The lower end of an oval air cylinder needs a closure that also brings in the air. The upper body, at the tube's other end, lies 56 mm above this part's top face.

1. Tube end: 58.6 x 33.6 mm outside, bore 54.5 x 29.5 mm. It reaches 1.2 mm below that face and must be centred and held against bulging.
2. An O-ring with a 1.2 mm cord seals the tube's bore, which opens in a cone toward the tube's end: by 1 mm a side, over the last 2.7 mm. The cone squeezes the cord against this part.
3. Four M4 x 75 screws on 54 x 36 mm come from below and must enter the upper body by about 10 mm. Their heads, 7 mm across and 4 mm high, may not stand out underneath.
4. A G1/8 port at either narrow end, one of them plugged in use.
5. A 14 mm bumper strikes the middle with about 720 N.
6. Pressure up to 6 bar, 853 N in all.
7. 1,000 a year; room 68 x 50 mm.

Ports from two sides and an oval groove on top make this a milled part, from 6061-T6 plate, 62 x 44 x 15 mm with its spigot.

The thickness follows from the port. A G1/8 thread on mid-height leaves 2.1 mm above and below it, and 0.9 mm under the tube's groove. From each port a 4 mm hole rises into the cylinder, 20 mm from the middle and clear of the bumper.

The corners are relieved 5 mm deep. The 4 mm screw heads then stay 1 mm above the underside, and a 75 mm screw passes 9 mm of cap and 56 mm of tube to enter the body by 10 mm.

On top, a groove 1.2 mm deep takes the tube with 0.05 mm of play and holds its flats in. The spigot inside it stands 1 mm above the face, keeps the O-ring in place and takes the bumper.

The part in CadQuery (millimetres):

```python
"""End cap. z = 0 is its underside; the top face, from which the brief measures, is at z = 14."""

import math
import cadquery as cq

M4 = dict(d=4, pitch=0.7, drill=3.3, mouth=4.5, clear=4.5)
G18 = dict(d=9.728, pitch=0.907, drill=8.8, mouth=10.2, clear=None)  # G1/8 air port, ISO 228
DRILL_POINT = 140
EDGE = 0.3  # edge break
TUBE_L = 59
TUBE_W = 34
TUBE_WALL = 2.25
BORE_L, BORE_W = TUBE_L - 2 * TUBE_WALL, TUBE_W - 2 * TUBE_WALL
TUBE_SUNK, TUBE_PLAY = 1.2, 0.05  # each end stands in a groove that centres it and holds its flats in against the pressure
REGISTER_WALL = 2.05
SPIGOT_H = 1
SPIGOT_PLAY = 0.15
CAP_L, CAP_W, CAP_H = 62, 44, 14
CAP_RELIEF_R, CAP_RELIEF_H = 4.5, 5  # corner recesses for the screw heads
CAP_PORT_Z = 7
CAP_PORT = dict(thread=G18, depth=8.8, drilled=13)
CAP_AIR_D, CAP_AIR_X = 4, 20  # from each port up into the cylinder
TIE_PITCH_X = 54
TIE_PITCH_Y = 36
TIE_AT = [(sx * TIE_PITCH_X / 2, sy * TIE_PITCH_Y / 2) for sx, sy in ((-1, -1), (1, -1), (1, 1), (-1, 1))]


def point_length(d, angle=DRILL_POINT):
    return d / 2 / math.tan(math.radians(angle / 2))


def turned(*profile):
    """A solid of revolution about z, from (radius, z) corners."""
    return cq.Workplane("XZ").polyline(profile).close().revolve(360, (0, 0), (0, 1))


def tapped_hole(thread, depth, drilled):
    """The room of a blind thread below z = 0: chamfer, thread, core hole."""
    d, drill, mouth = thread["d"], thread["drill"], thread["mouth"]
    return turned((0, 0), (mouth / 2, 0), (d / 2, (d - mouth) / 2), (d / 2, -depth), (drill / 2, -depth),
                  (drill / 2, -drilled), (0, -drilled - point_length(drill)))


def oval(inset=0):
    """Length and width of an outline that lies so far inside the tube's bore."""
    return BORE_L - 2 * inset, BORE_W - 2 * inset


# the screw heads stay above the underside
relief = (
    cq.Workplane("XY")
    .rarray(TIE_PITCH_X + 2 * CAP_RELIEF_R, TIE_PITCH_Y + 2 * CAP_RELIEF_R, 2, 2)
    .rect(4 * CAP_RELIEF_R, 4 * CAP_RELIEF_R)
    .extrude(CAP_RELIEF_H)
    .edges("|Z")
    .fillet(CAP_RELIEF_R)
)

# the spigot stands on the floor of the tube's groove
spigot = (
    cq.Workplane("XY", origin=(0, 0, CAP_H - TUBE_SUNK))
    .slot2D(*oval(SPIGOT_PLAY))
    .extrude(TUBE_SUNK + SPIGOT_H)
    .faces(">Z")
    .chamfer(EDGE)
)

# the rim of the groove, inside the outer edges of the top face
groove_rim = cq.selectors.BoxSelector(
    (-CAP_L / 2 + 2 * EDGE, -CAP_W / 2 + 2 * EDGE, CAP_H - EDGE / 2),
    (CAP_L / 2 - 2 * EDGE, CAP_W / 2 - 2 * EDGE, CAP_H + EDGE / 2),
)

cap = (
    cq.Workplane("XY")
    .box(CAP_L, CAP_W, CAP_H, centered=(True, True, False))
    .edges()
    .chamfer(EDGE)
    .cut(relief)
    .copyWorkplane(cq.Workplane("XY", origin=(0, 0, CAP_H)))
    .slot2D(*oval(-REGISTER_WALL - TUBE_PLAY))
    .cutBlind(-TUBE_SUNK)
    .edges(groove_rim)
    .chamfer(EDGE)
    .pushPoints(TIE_AT)
    .hole(M4["clear"])
    .union(spigot)
)

for side in (-1, 1):
    port = tapped_hole(**CAP_PORT).rotate((0, 0, 0), (0, 1, 0), side * 90)
    cap = cap.cut(port.translate((side * CAP_L / 2, 0, CAP_PORT_Z)))

cap = (
    cap.copyWorkplane(cq.Workplane("XY", origin=(0, 0, CAP_H + SPIGOT_H)))
    .pushPoints([(-CAP_AIR_X, 0), (CAP_AIR_X, 0)])
    .hole(CAP_AIR_D, CAP_H + SPIGOT_H - CAP_PORT_Z)
)

result = cap
```
